- Job: opens and shuts the main passage of a relief valve, 10,000 valves a year with one in each.
- Datum: the cage's sealing edge, 10.5 diameter. Heights run up.
- Cage: honed 12 guide from +5.9 to +23.2, a wider gallery below it.
- Sensing piston: 2.985 stem through the poppet's centre; its 7.5 head rests in the poppet at +9.5. The stem's feed groove has its lower edge 12.75 under the head. The poppet's lower end must cover that groove once the piston has risen 2.75 in it.
- Pilot seat above: its underside is at +18.7, and the poppet lifts up to 4.
- Chamber above it sealed by a 9 × 1 O-ring under a 12 × 11 × 1.3 slipper ring.
- Up to 260 bar on both ends, none at the side when shut; oil filtered to 25 microns.

Shut at 260 bar, the poppet bears on its edge with 26 × 26.5 mm² = 690 N and then strikes it at every shock. I turn it from 16MnCr5 and case-harden it to 60 HRC. Cone and guide are ground in one holding, so that the cone meets the edge all round.

The cone is 45 degrees, from a 9.5 tip. The guide is 11.985, which leaves 0.015 of play. From tip to pocket floor is 10 mm: 12.75 less 10 gives the 2.75 at which the feed shuts.

The pocket is 8.5 wide, 0.5 clear round the piston's head. The 9.3 seal groove sits wholly below its floor; beside the pocket only 0.4 of wall would remain. With an overall length of 14.5, the poppet stays 0.7 clear of the pilot seat at full lift.

The part in CadQuery (millimetres):

```python
"""Main poppet, heights from its tip, which sits 0.5 below the cage's sealing edge when shut."""

from math import radians, tan
import cadquery as cq

EDGE = 0.3
ROOT_R = 0.5  # inside corners of hardened pieces
POPPET_GROOVE_D = 9.3
POPPET_GROOVE_W = 1.4
GUIDE_D = 12
LAP_PLAY = 0.015  # of poppet and piston
POPPET_L, POPPET_TIP_D = 14.5, 9.5  # 45 degree cone
POCKET_D, POPPET_FLOOR = 8.5, 10
POPPET_GROOVE_AT = 7.6
STEM_D = 3
POPPET_D = GUIDE_D - LAP_PLAY


def rise(d0, d1, angle=45):
    """Height of a cone between two diameters, its angle taken from the flat."""
    return abs(d1 - d0) / 2 * tan(radians(angle))


result = (
    cq.Workplane("XZ")
    # stem bore and pocket
    .moveTo(STEM_D / 2, 0)
    .lineTo(STEM_D / 2, POPPET_FLOOR - ROOT_R)
    .lineTo(STEM_D / 2 + ROOT_R, POPPET_FLOOR)
    .lineTo(POCKET_D / 2 - ROOT_R, POPPET_FLOOR)
    .tangentArcPoint((ROOT_R, ROOT_R), relative=True)
    .lineTo(POCKET_D / 2, POPPET_L)
    # outside, with the groove
    .lineTo(POPPET_D / 2 - EDGE, POPPET_L)
    .lineTo(POPPET_D / 2, POPPET_L - EDGE)
    .lineTo(POPPET_D / 2, POPPET_GROOVE_AT + POPPET_GROOVE_W)
    .lineTo(POPPET_GROOVE_D / 2, POPPET_GROOVE_AT + POPPET_GROOVE_W)
    .lineTo(POPPET_GROOVE_D / 2, POPPET_GROOVE_AT)
    .lineTo(POPPET_D / 2, POPPET_GROOVE_AT)
    .lineTo(POPPET_D / 2, rise(POPPET_TIP_D, POPPET_D))
    .lineTo(POPPET_TIP_D / 2, 0)
    .close()
    .revolve(360, (0, 0, 0), (0, 1, 0))
)
```
